Design the clamp body that joins a service wire to a copper bar in a meter adapter. Wires are copper or aluminium, 6 to 4/0 AWG, up to 13.4 mm thick. Keep it light: there are eight in an adapter, 80,000 a year.

Heights are from the adapter's back. The bar's tinned tongue is 5 mm thick, stands from z = 6 to 16 and runs the whole length of the clamp. The wire lies on top of it, coming in from the front. Two 1/2-20 UNF screws, 17.5 mm apart along the wire, press down from above. Each is tightened to 13.6 N·m, which makes about 5.6 kN.

The foot stands in a plastic nest 13.3 mm wide and 35.6 mm long, with its floor at z = 2 and its walls up to z = 10. Above that, the neighbouring dividers leave 17.5 mm at z = 40, slightly more lower down. The hood's underside is at z = 40.3.

The screws push the wire onto the tongue, so the body has to hold the tongue from below and close the force within itself. A keyhole section does that: a 5.4 mm slot for the tongue under a port for the wire. It is the same along the whole length, so I extrude it in 6061-T6 and saw it at 35 mm. Brass would weigh three times as much. Tin protects the contact with copper.

The port is 13.8 mm wide and leaves 14.2 mm above the tongue. A countersink widens its mouth to 16 mm for loose strands. Above it, nearly 10 mm of metal takes the threads.

The pitch leaves little beside the port. There the body is widest, 17.4 mm, with walls of 1.8 mm. Two screws give 11,200 N / (2 x 1.8 x 35 mm²) = about 90 MPa on average; bending makes the inner face much higher, so this is the place to test. The 13 mm foot takes the torque in the nest.

CAD program (OpenSCAD, mm):

```openscad
// Collar.

$fn = 96;

PLAY = 0.3;
ROOT_R = 0.6;
FLOOR = 3;
SCREW_GAP = 17.5;
COLLAR_W = 16.8;
COLLAR_L = 35;
COLLAR_TOP = 40;
BELLY_W = 17.4;  // the collar is widest beside its port
STEM_W = 13;
STEM_Z = 2;
NEST_H = 7;
PORT_W = 13.8;  // takes 6 to 4/0 AWG, stranded to ASTM B8 (13.4)
PORT_H = 15;
PORT_Z = 22.7;
PORT_MOUTH = 16;
SET_D = 12.7;
BAR_T = 5;
BAR_Z = 6;
eps = 0.01;

// A right half outline, drawn from top to bottom, and its mirror image.
function both(points) = concat(
    [for (p = points) [-p[0], p[1]]],
    [for (i = [len(points) - 1 : -1 : 0]) points[i]]
);

// Rounds the outer and the inner corners of an outline.
module fillet(r) {
    offset(r = r) offset(delta = -r)
        offset(r = -r) offset(delta = r)
            children();
}

// A keyhole: the bar's tongue stands in the slot, and the wire lies on its edge.
module collar_section() {
    slot = BAR_T / 2 + 0.2;
    waist = FLOOR + NEST_H + 2 * PLAY;
    difference() {
        fillet(ROOT_R)
            polygon(both([
                [COLLAR_W / 2, COLLAR_TOP],
                [BELLY_W / 2, PORT_Z],
                [BELLY_W / 2, waist + 1.5],
                [STEM_W / 2, waist],
                [STEM_W / 2, STEM_Z]
            ]));
        translate([-slot, BAR_Z])
            square([2 * slot, PORT_Z - BAR_Z]);
        translate([0, PORT_Z])
            hull()
                for (s = [-1, 1])
                    translate([0, s * (PORT_H - PORT_W) / 2])
                        circle(d = PORT_W);
    }
}

// A set screw's hole, down from the origin, with a countersunk rim.
module screw_hole() {
    sink_r = SET_D / 2 + PLAY;
    depth = COLLAR_TOP - PORT_Z;
    translate([0, 0, -depth])
        cylinder(d = SET_D, h = depth + eps);
    translate([0, 0, -sink_r])
        cylinder(r1 = 0, r2 = sink_r + eps, h = sink_r + eps);
}

module collar() {
    difference() {
        rotate([90, 0, 0])
            linear_extrude(COLLAR_L, center = true)
                collar_section();
        for (s = [-1, 1])
            translate([0, s * SCREW_GAP / 2, COLLAR_TOP])
                screw_hole();
        // lead-in for the wire
        translate([0, -COLLAR_L / 2 - eps, PORT_Z])
            rotate([-90, 0, 0])
                cylinder(r1 = PORT_MOUTH / 2 + eps, r2 = 0, h = PORT_MOUTH / 2 + eps);
    }
}

collar();
```
